- Holds the spindle of a wafer dryer behind its bowl. Distances count rearward from the drive flange's rear face, on the spindle's axis.
- Drive flange: recess 80 mm across and 3.5 mm deep, six M6 threads on a 120 mm circle.
- Two 6206 bearings, 62 x 16 mm, at 20 to 36 and 74 to 90 mm. The rear one locates the spindle; a wave washer ahead of the front one preloads it.
- Magnetic-fluid seal, 62 mm across, from -3.5 to 16.5 mm.
- A plate that carries the motor starts at 88 mm, with a recess 100 mm across and 2 mm deep, a 56 mm bore and six M6 screws on an 82 mm circle, turned 30° from the drive flange's threads.
- The shaft is pressed in from the front, through the front bearing.
- Load: a 12 kg rotor, about 150 mm ahead of the front bearing's middle: about 450 N on the front bearing and 330 N on the rear one. 1,800 rpm at most.
- Dry, but near water. 200 a year.

Both bearings and the fluid seal are 62 mm across, so a single straight bore takes all three. Turned in one setting, it puts them on one axis. I use 6061-T6, which turns easily, and anodise it with the fits masked.

- **Rear bearing:** held between a circlip and the motor's plate, whose 56 mm bore overlaps the bearing by 3 mm a side.
- **Front bearing:** free to slide under its wave washer. A second circlip, 0.5 mm behind it, keeps it in place when the shaft is pressed in. The push itself must not pass through the balls: a tube of 31 x 38 mm, put in from the rear over the shaft's tail, backs the inner ring meanwhile. Grooves instead of shoulders keep the bore straight.
- **Spigots:** 79.96 mm at the front, 3 mm long in the 3.5 mm recess, and a 99.96 mm barrel at the rear. Both fit with 0.04 mm of play and keep flange, spindle and motor in line.
- **Flange:** 140 mm across and 12 mm thick, for the six screws on 120 mm.
- **Barrel:** its wall of (100 - 62) / 2 = 19 mm has room for the rear M6 threads. They are 15 mm deep and end short of the circlip's groove.

CAD program (build123d, mm):

```python
"""Bearing housing. One bore takes seal and bearings. The rear bearing lies between circlip and the motor's plate; the front one floats under its wave washer.
z = 0 at the drive flange's rear face and counts forward, so that distances rearward are negative. Names in _D are depths behind the face of the dryer's door,
from which the drive flange's rear face lies 356 mm."""

from math import cos, radians, sin
from build123d import *

def polar(r, angle, x=0, y=0):
    return x + r * cos(radians(angle)), y + r * sin(radians(angle))


def circle_of(n, d, start=0):
    return [polar(d / 2, start + 360 * i / n) for i in range(n)]


CLEAR = {3: 3.4, 4: 4.5, 5: 5.5, 6: 6.6, 8: 9}
FIT = 0.04  # a spigot is so much under its bore
FLANGE_END_D = 356
BEARING, BEARING_W, BEARING_D = 62, 16, (376, 430)  # 6206
CIRCLIP_GROOVE, CIRCLIP_GROOVE_W, CIRCLIP_T = 65, 2.15, 2  # DIN 472
CIRCLIP_D = (BEARING_D[0] + BEARING_W + CIRCLIP_T + 0.5, BEARING_D[1] - 0.2)  # their rear faces
HOUSING, HOUSING_FLANGE, HOUSING_FLANGE_T, HOUSING_SPIGOT = 100, 140, 12, 80
HOUSING_SCREWS = circle_of(6, 120)
PLATE_SCREWS = circle_of(6, 82, 30)
PLATE_TAP_L = 15
HOUSING_END_D = BEARING_D[1] + BEARING_W


def boss(d, z0, z1, places=((0, 0),), mode=Mode.ADD):
    with Locations(*[(x, y, (z0 + z1) / 2) for x, y in places]):
        Cylinder(d / 2, abs(z1 - z0), mode=mode)


def bore(d, z0, z1, places=((0, 0),)):
    boss(d, z0, z1, places, Mode.SUBTRACT)


def turn(*profile, mode=Mode.ADD):
    """Revolves a profile of (diameter, z) about z."""
    with BuildSketch(Plane.XZ) as s:
        Polygon(*[(d / 2, z) for d, z in profile], align=None)
    revolve(s.sketch, Axis.Z, mode=mode)


def groove(inner, outer, z0, z1):
    turn((inner, z0), (outer, z0), (outer, z1), (inner, z1), mode=Mode.SUBTRACT)


end, spigot, barrel = FLANGE_END_D - HOUSING_END_D, HOUSING_SPIGOT - FIT, HOUSING - FIT
with BuildPart() as p:
    turn((BEARING + 2, 3), (spigot - 1, 3), (spigot, 2.5), (spigot, 0), (HOUSING_FLANGE - 2, 0), (HOUSING_FLANGE, -1), (HOUSING_FLANGE, -HOUSING_FLANGE_T),
         (barrel + 4, -HOUSING_FLANGE_T), (barrel, -HOUSING_FLANGE_T - 2), (barrel, end + 0.5), (barrel - 1, end), (BEARING + 2, end), (BEARING, end + 1), (BEARING, 2))
    for d in CIRCLIP_D:
        groove(BEARING, CIRCLIP_GROOVE, FLANGE_END_D - d, FLANGE_END_D - d + CIRCLIP_GROOVE_W)
    bore(CLEAR[6], -HOUSING_FLANGE_T, 0, HOUSING_SCREWS)
    bore(6, end, end + PLATE_TAP_L, PLATE_SCREWS)

result = p.part
```
